Design the plate that carries the wheel-side ends of two countershafts in a wheel drive. Datum: the middle of the axle, x along it toward the gears, y back, h up; millimetres.

- Shafts at (y, h) 52.06, 32.26 and 40.15, -9.27, in ball bearings 26 x 8 and 32 x 9. Their inner rings are pressed on the shafts. Their end faces lie at x 29.2, with 0.2 of float. Peak loads: 0.5 and 0.95 kN.
- Two pillars at (63, 8) and (63, -27) end at x 36, with 8 mm spigots 5 long, tapped M4. They set the alignment.
- The floor plate (h -38) and rear plate (y 72) tie on with M4 screws at x 32: at y 29 and 52, and at h -10.
- A lead clip needs M3 at (34, 17).

A 35 mm motor at (69.94, 60.88) and a gear hub from x 37 limit the room. A support must reach the second shaft's end from the wheel side. Four a year.

The two bearing seats and two pillar seats must agree in position, so I mill the plate from 7075 and bore all four in one set-up.

It is 8 mm thick, from x 28 to 36. That gives seats 7 mm deep behind a 1 mm lip, and leaves 2 mm of metal each side of the M4 threads in the edges. The seats are 0.01 over the bearings, because the outer rings must slide within the float. The lips open to 21 and 24 mm, so they touch only the outer rings, and a support can pass through to the second shaft.

The top is an arc of 15.5 mm radius round the first shaft. This leaves 2.5 mm of wall outside the seat and 0.75 mm to the motor. Below, the plate widens to take the second seat, the pillars and the edge threads, which run 9.5 mm deep. The pillar screws pass through 4.5 mm holes.

The model, in build123d:

```python
"""Inner plate. Carries the inner ends of both countershafts."""

from math import cos, radians, sin, tan
from build123d import *

def polar(radius, angle, centre=(0, 0)):
    return centre[0] + radius * cos(radians(angle)), centre[1] + radius * sin(radians(angle))


PITCH = {2.5: 0.45, 3: 0.5, 4: 0.7, 5: 0.8, 8: 1.25, 12: 1.75, 16: 1.5}  # M16 is fine pitch
CLEAR = {3: 3.4, 4: 4.5, 5: 5.5, 8: 9, 12: 13.5}
LEAD_IN = 0.4
SECOND_BEARING, FIRST_BEARING = (15, 32, 9), (10, 26, 8)  # 6002 and 6000, C0 2.85 and 1.96 kN, against 1.65 and 1.0 kN at the peak on their twins at the shafts' gear ends, which carry more than these
SECOND_OPENING, FIRST_OPENING, LIP = 24, 21, 1  # these two sit behind a lip, which touches the outer ring only
SEAT_PLAY = 0.01
SECOND_PINION, SECOND_GEAR = (0.8, 18, 0), (0.8, 90, 0)
FINAL_PINION, FINAL_GEAR = (1.5, 14, 0.5), (1.5, 40, 0)
PRESSURE_ANGLE = 20
FINAL_LINE = -13
SECOND_LINE = 74


def involute(angle):
    return tan(angle) - angle


def centres(pinion, gear):
    """The centre distance, which the sum of the profile shifts widens."""
    teeth, alpha = pinion[1] + gear[1], radians(PRESSURE_ANGLE)
    wanted, working = involute(alpha) + 2 * tan(alpha) * (pinion[2] + gear[2]) / teeth, alpha
    for _ in range(6):
        working -= (involute(working) - wanted) / tan(working) ** 2
    return pinion[0] * teeth / 2 * cos(alpha) / cos(working)


SECOND_AT = polar(centres(FINAL_PINION, FINAL_GEAR), FINAL_LINE)
FIRST_AT = polar(centres(SECOND_PINION, SECOND_GEAR), SECOND_LINE, SECOND_AT)
NOSE_H = 20
FLOOR_H, REAR_Y = -38, 72
FRAME_SCREW = 3
INNER_X, INNER_THICK, INNER_FRONT, INNER_SHOULDER, INNER_HEAD = 28, 8, 21, -2, 15.5
INNER_MID = INNER_X + INNER_THICK / 2
INNER_SCREW, INNER_THREAD = 4, 9.5
INNER_SCREWS_Y, INNER_REAR_H = (29, 52), -10
PILLARS = [(63, 8), (63, -27)]
PILLAR_SPIGOT = 8
PILLAR_SEAT_DEPTH = 5.5
CLIP_AT = (34, 17)


def bore(d, depth):
    """A plain hole from each active location, down its z axis."""
    Cylinder(d / 2, depth, align=(Align.CENTER, Align.CENTER, Align.MAX), mode=Mode.SUBTRACT)


def drill_depth(d, thread):
    return thread + 2 * PITCH[d]


def tapped(d, thread):
    bore(d, thread)
    bore(d - PITCH[d], drill_depth(d, thread))


def sunk(d, mouth, depth):
    """A hole with a 90 degree mouth: a countersink or a lead-in."""
    bore(d, depth)
    Cone(d / 2, mouth / 2, (mouth - d) / 2, align=(Align.CENTER, Align.CENTER, Align.MAX), mode=Mode.SUBTRACT)


def entry(at, along):
    """The plane on which a hole starts at this point and runs this way."""
    return Plane(origin=at, z_dir=-Vector(along))


def dowel_hole(d, depth):
    sunk(d, d + 2 * LEAD_IN, depth)


COUNTER_SEATS = [(SECOND_AT, SECOND_BEARING[1] + SEAT_PLAY, SECOND_OPENING), (FIRST_AT, FIRST_BEARING[1] + SEAT_PLAY, FIRST_OPENING)]


def counter_seats(x, way, thick):
    """The blind seats of the countershafts' bearings and of the pillars, in a plate whose face is at x."""
    for at, seat, opening in COUNTER_SEATS:
        with Locations(entry((x, *at), (way, 0, 0))):
            dowel_hole(seat, thick - LIP)
            bore(opening, thick)
    with Locations(*[entry((x, *at), (way, 0, 0)) for at in PILLARS]):
        dowel_hole(PILLAR_SPIGOT, PILLAR_SEAT_DEPTH)


with BuildPart() as plate:
    with BuildSketch(Plane.YZ.offset(INNER_X)):
        with BuildLine():
            left, top, right = (polar(INNER_HEAD, angle, FIRST_AT) for angle in (155, 90, 25))
            Polyline(left, (INNER_FRONT, INNER_SHOULDER), (INNER_FRONT, FLOOR_H), (REAR_Y, FLOOR_H), (REAR_Y, NOSE_H), right)
            ThreePointArc(right, top, left)
        make_face()
    extrude(amount=INNER_THICK, dir=(1, 0, 0))
    counter_seats(INNER_X + INNER_THICK, -1, INNER_THICK)
    with Locations(*[entry((INNER_X, *at), (1, 0, 0)) for at in PILLARS]):
        bore(CLEAR[INNER_SCREW], INNER_THICK)
    with Locations(*[entry((INNER_MID, y, FLOOR_H), (0, 0, 1)) for y in INNER_SCREWS_Y], entry((INNER_MID, REAR_Y, INNER_REAR_H), (0, -1, 0))):
        tapped(INNER_SCREW, INNER_THREAD)
    with Locations(entry((INNER_X, *CLIP_AT), (1, 0, 0))):
        bore(FRAME_SCREW, INNER_THICK)

result = plate.part
```
